Our gripper's fingers move on parallelograms, and this is one plate of the inner link. Two such plates run side by side, one on each face of an 8 mm blade that carries the pad, in a slot 19 mm wide. Datum: the pivot in the palm, a fixed 3 mm pin on which the link turns. The second pin, also 3 mm, lies 52 mm away; it must stay fast in the plates while the blade turns on it. Between the plates sits a spacer with 2.9 mm pegs, 9 and 23 mm from the pivot, which is bonded in. With the gripper squeezing hard at its very tips, about 700 N run along the pair. The outer link, 9.2 mm wide, then comes within 10.7 mm, middle to middle, and on the other side the edge of the web in the palm's nose comes within 5.4 mm of the link's middle line. The pads must stay parallel. 240 plates a year.

Parallel pads depend on the holes, so those get the care. The plate is laser-cut from 6061, then drilled and reamed in a jig that sets the 52 mm. The pivot hole is 3.02 mm, a close running fit. The far one is 2.98 mm, so its pin is pressed in and can't wander. The two peg holes are 3.0 mm and leave room for adhesive.

The plate is 5 mm thick. Two of them with the 8 mm blade and a little play fill 18.4 of the slot's 19 mm.

Its width of 8 mm with round ends comes from the neighbours: with the gripper shut, 10.7 − 4.6 − 4 leaves 2.1 mm to the outer link, and 5.4 − 4 leaves 1.4 mm to the palm's web. That is strong enough. Each plate carries 350 N, which makes 23 MPa on the pin's bearing face and 14 MPa in the section beside the hole.

CAD program (build123d, mm):

```python
"""Inner finger link, drawn in its place on the open finger: the pivot in the palm is at x = 11, z = 104, the plate leans 50 degrees from z toward +x, and its thickness runs from y = 0 to 5."""

import math
from build123d import *

OUTER_PIVOT = (24, 82)
INNER_PIVOT = (11, 104)
FINGER_LINK = 52
OPEN_ANGLE = 50
PIN_D = 3
LINK_T = 5
FORK_PIN = 4
PEGS = (9, 23)
PIVOT_BORE, FORK_SLOT = PIN_D + 0.02, FORK_PIN + 0.2  # the bore is reamed, so that the pads stay parallel under load; the slot is in the outer link only
FORK_X = 9.4
GRIP_STROKE = 16  # the pads meet 0.5 before its end; the rest takes up the play and squeezes them
FORK_ANGLE = math.degrees(math.atan(GRIP_STROKE / 2 / (OUTER_PIVOT[0] - FORK_X)))
TIGHT = 0.02
X, Y, Z = Vector(1, 0, 0), Vector(0, 1, 0), Vector(0, 0, 1)
CUT = Mode.SUBTRACT


def outline(points):
    """A face through points (u, v). A third value breaks that corner: a chamfer if positive, a radius if negative; "arc" makes it the middle of an arc."""
    marks = []
    for k, (u, v, *how) in enumerate(points):
        here = Vector(u, v)
        if not how or not how[0] or how[0] == "arc":
            marks.append((here, how == ["arc"]))
            continue
        back, on = ((Vector(*points[i % len(points)][:2]) - here).normalized() for i in (k - 1, k + 1))
        half = math.acos(back.dot(on)) / 2
        reach = how[0] if how[0] > 0 else -how[0] / math.tan(half)
        middle = [(here + (back + on).normalized() * -how[0] * (1 / math.sin(half) - 1), True)] if how[0] < 0 else []
        marks += [(here + back * reach, False), *middle, (here + on * reach, False)]
    edges = []
    for k, (start, is_middle) in enumerate(marks):
        (after, via), (beyond, _) = marks[(k + 1) % len(marks)], marks[(k + 2) % len(marks)]
        if not is_middle and (after - start).length > 1e-6:
            edges.append(Edge.make_three_point_arc(start, after, beyond) if via else Edge.make_line(start, after))
    face = Face(Wire(edges))
    return face if face.normal_at().Z > 0 else -face


def revolved(profile, plane=Plane.XY):
    return Solid.revolve(plane * (Plane.XZ * outline(profile)), 360, Axis(plane.origin, plane.z_dir))


def slab(points, start, end, along="z", mode=Mode.ADD):
    """Extrudes an outline, given in (x, y), (y, z) or (x, z), from start to end along the third axis."""
    plane, way = {"z": (Plane.XY, Z), "x": (Plane.YZ, X), "y": (Plane.XZ, Y)}[along]
    faces = [(plane * outline(each)).translate(way * start) for each in (points if isinstance(points[0], list) else [points])]
    extrude(faces, amount=end - start, dir=way, mode=mode)


def polar(r, angle):
    return r * math.cos(math.radians(angle)), r * math.sin(math.radians(angle))


def pierce(piece, spots, way, profile, **hole):
    """Cuts one tool shape at each spot and notes the hole for the machines."""
    spots = [(Vector(at), Vector(way)) for at in spots] if way else spots
    tool = revolved(profile)
    add([Plane(at, z_dir=along).location * tool for at, along in spots], mode=CUT)
    vars(piece).setdefault("holes", []).extend(dict(hole, at=at, along=along) for at, along in spots)


def drill(piece, d, spots, way, depth, ream=False, blind=False):
    point = 0.3 * d if blind else 0
    pierce(piece, spots, way, [(0, -0.5), (d / 2, -0.5), (d / 2, depth), (0, depth + point)], d=d, depth=depth, ream=ream, blind=blind)


def done(piece):
    part = piece.part
    part.holes, part.profile, part.blank = vars(piece).get("holes", []), vars(piece).get("profile"), vars(piece).get("blank")
    return part


def capsule(a, b, r):
    along = (Vector(*b) - Vector(*a)).normalized() * r
    side = Vector(-along.Y, along.X)
    at = lambda p, v, *how: (p[0] + v.X, p[1] + v.Y, *how)
    return [at(a, side), at(a, -along, "arc"), at(a, -side), at(b, -side), at(b, along, "arc"), at(b, side)]


def swung(pivot, length=FINGER_LINK):
    out, on = polar(length, 90 - OPEN_ANGLE)
    return pivot[0] + out, pivot[1] + on


pivot = INNER_PIVOT
r = 4

end = swung(pivot)
with BuildPart() as link:
    slab(capsule(pivot, end, r), 0, LINK_T, "y")
    if pivot == OUTER_PIVOT:  # not so here: only the outer link has this fork
        along = lambda d: tuple(Vector(*pivot) + Vector(*polar(d, 180 - FORK_ANGLE)))[:2]
        slab(capsule(along(0), along(16), 5.4), 0, LINK_T, "y")
        slab(capsule(along(13.5), along(24), FORK_SLOT / 2), 0, LINK_T, "y", CUT)
    drill(link, PIVOT_BORE, [(pivot[0], 0, pivot[1])], Y, LINK_T, ream=True)
    drill(link, PIN_D, [(x, 0, z) for x, z in (swung(pivot, along) for along in PEGS)], Y, LINK_T)
    drill(link, PIN_D - TIGHT, [(end[0], 0, end[1])], Y, LINK_T, ream=True)

result = done(link)
```
